When power fails, a spring drops this pin into a toothed wheel on a robot joint's motor shaft. Heights are from the outer face of the aluminium bearing shield, which is 10 mm thick and can guide the pin.

The wheel is 54 mm across, with six teeth 5 mm deep, and lies from 1 to 3.5 mm. The pin's axis is 31.5 mm from the shaft's. A solenoid lifts the pin by 3 mm. Its plunger, 8 mm across and 8 mm long in an 8.06 mm bore, has an M3 stud, 3.5 mm long, and its end face stands at 7 mm when lifted. The coil starts at 7.5 mm. The solenoid must carry no side load.

The wheel slips on its shaft at up to 4.4 Nm, and may turn at 3,000 rpm when the pin falls. We build 900 a year.

The stem must stay outside the wheel, so a head does the catching. The 8 mm stem passes the teeth by 0.5 mm. The 16 mm head reaches 3.5 mm in among them and stays 1.5 mm off their roots.

The head is 3 mm thick. Lifted, it lies from 4 to 7 mm, 0.5 mm clear of the wheel; dropped, it covers the wheel's full 2.5 mm. The stem is 11 mm long below it. Lifted, 7 mm stay in the shield; dropped, it fills all 10 mm. With a thinner plunger, the side load all goes there, and the solenoid only pulls.

4.4 Nm at 23.5 mm is 187 N, which bends the stem with about 9 MPa. Blows and wear decide, not strength, so it is 42CrMo4, turned, tapped M3 and hardened. The stem is then ground to 7.96 mm, to slide in an 8 mm reamed hole. A 0.5 mm fillet joins stem and head.

With 0.04 mm of play over 10 mm, the caught pin leans 0.07 mm at the plunger's top, 12 mm up, where the bore allows an 8 mm plunger only 0.03 mm; the plunger would then bear 187 x 2.25 / 12 = 35 N. So the solenoid's designer is asked to thin the plunger to 7.6 mm, which gives it 0.23 mm a side, and to see that it still lifts the pin. Its top leans most when lifted, 15 mm up with 7 mm of stem in the shield: 0.02 + 0.04 x 15 / 7 = 0.11 mm. That leaves 0.12 mm for the coil's place. So the coil is centred round the plunger, with the pin down, by three strips of 0.2 mm film, which are drawn out once its screws are tight. The film leaves 0.03 mm, and the pin may lean 0.07 mm meanwhile: 0.10 mm in all. The model below holds only the pin, whose shape stays the same.

CAD program (CadQuery, mm):

```python
"""Brake pin."""

import cadquery as cq

BEARING = (25, 37, 7)
PIN, PIN_HEAD = 8, 16
PITCH = {2.5: 0.45, 3: 0.5, 4: 0.7, 5: 0.8, 6: 1, 8: 1.25, 10: 1.5, 12: 1.75}


def tapped_hole(d, depth, top):
    core = d - PITCH[d]
    core_depth = depth + 2 * PITCH[d]
    return (
        cq.Workplane("XZ", origin=(0, 0, top))
        .polyline([
            (0, 0),
            (d / 2, 0),
            (d / 2, -depth),
            (core / 2, -depth),
            (core / 2, -core_depth),
            (0, -core_depth - 0.3 * core),
        ])
        .close()
        .revolve(360, (0, 0), (0, 1))
    )


PIN_STROKE, PIN_HEAD_AT, PIN_HEAD_THICK, PIN_FILLET = 3, 4, 3, 0.5
PIN_TOP = PIN_HEAD_AT + PIN_HEAD_THICK
PLUNGER_TIP = 3.5


def make_brake_pin():
    """Its stem runs in a reamed hole of the shield, and fills it when the pin is down."""
    r, end = PIN / 2 - 0.02, PIN_STROKE - BEARING[2] - 3
    stem = (
        cq.Workplane("XY", origin=(0, 0, end))
        .circle(r)
        .extrude(PIN_HEAD_AT - end)
        .faces("<Z")
        .edges()
        .chamfer(0.4)
    )
    head = (
        cq.Workplane("XY", origin=(0, 0, PIN_HEAD_AT))
        .circle(PIN_HEAD / 2)
        .extrude(PIN_HEAD_THICK)
        .edges("%CIRCLE")
        .chamfer(0.3)
    )
    under_head = cq.selectors.BoxSelector(
        (-r - 1, -r - 1, PIN_HEAD_AT - 0.1), (r + 1, r + 1, PIN_HEAD_AT + 0.1), boundingbox=True
    )
    pin = stem.union(head).edges(under_head).fillet(PIN_FILLET)
    return pin.cut(tapped_hole(3, PLUNGER_TIP + 0.8, PIN_TOP))


result = make_brake_pin()
```
